A drone's fin is covered with film that ends just ahead of the rudder. On each side a strip must give the film an edge to bond to. u runs aft from the rudder's hinge line, v up along it.

- Five ribs at v -5.5, 300, 600, 900 and 1,190 have notches 2 mm deep, from u -30 to the ribs' rear edge at u -17.7. The film ends at u -16.
- The fin's foot ends at v -6.25; the cap above leaves room up to v 1,268.
- On the left side a lever 3 mm thick swings at v 643 and reaches forward to u -18.3.
- The film pulls forward with up to 100 N/m.
- -60 to 50 °C, some damp on the ground.
- Four a year, two to an aircraft; one pattern for both sides is preferred.

The notches and the film's end fix the section at 14 × 2 mm; material and length are mine. Spruce with its grain along the strip is light, stiff and easy to glue. A laser cuts it from sheet, and varnish keeps damp out.

It is one piece from v -6.15 to 1,262, clear of foot and cap, so it runs through over all five ribs. Held that way, it sees about 0.107 × 0.1 × 300² = 960 N mm at the worst rib, or 15 MPa.

The lever needs a slot in the rear edge, 8 mm wide and 8.4 mm deep. That leaves 2.5 mm on either side and nearly 6 mm in front at full swing. Only 5.6 mm of width remains there, but the slot is 43 mm from a rib, where the moment has dropped below 200 N mm: 19 MPa at most.

Both sides use the same strip. On the right the film simply covers the slot.

CAD program (build123d, mm):

```python
"""Fin closing strip. x runs aft from its rear edge, which lies at u -16; y is v."""

from build123d import *

LAMINATE = 1.5
BOND = 0.1  # gap to the fin's foot
CLOSER_T = 2
TAIL_CLOSER_W = 14
ARM_T = 3
MOUNT_H = 28
ARM_Z = 13
ARM_SLOT = (62, 8)
HORN_Z = MOUNT_H + ARM_Z + ARM_T / 2  # from the rib's face
FIN_RIBS, FIN_SERVO_RIB = (-5.5, 300, 600, 900, 1190), 2  # along the hinge line
FIN_CLOSER_END = 1262


def closed(edges, *corners):
    """The face inside these edges, closed by lines through the corners."""
    points = [edges[-1] @ 1, *map(Vector, corners), edges[0] @ 0]
    face = Face(Wire([*edges, *(Edge.make_line(a, b) for a, b in zip(points, points[1:]))]))
    return face if face.normal_at().Z > 0 else -face


def polygon(*corners):
    return closed([Edge.make_line(Vector(corners[0]), Vector(corners[1]))], *corners[2:])


def plate(sketch, thickness):
    with BuildPart() as part:
        extrude(sketch, amount=thickness / 2, both=True)
    return part.part


width = TAIL_CLOSER_W
start = FIN_RIBS[0] - LAMINATE / 2 + BOND
end = FIN_CLOSER_END
horn = FIN_RIBS[FIN_SERVO_RIB] + LAMINATE / 2 + HORN_Z

with BuildSketch() as strip:
    add(polygon((-width, start), (0, start), (0, end), (-width, end)))
    if horn is not None:
        with Locations((0, horn)):
            SlotOverall(1.2 * width, ARM_SLOT[1], mode=Mode.SUBTRACT)

result = plate(strip.sketch, CLOSER_T)
```
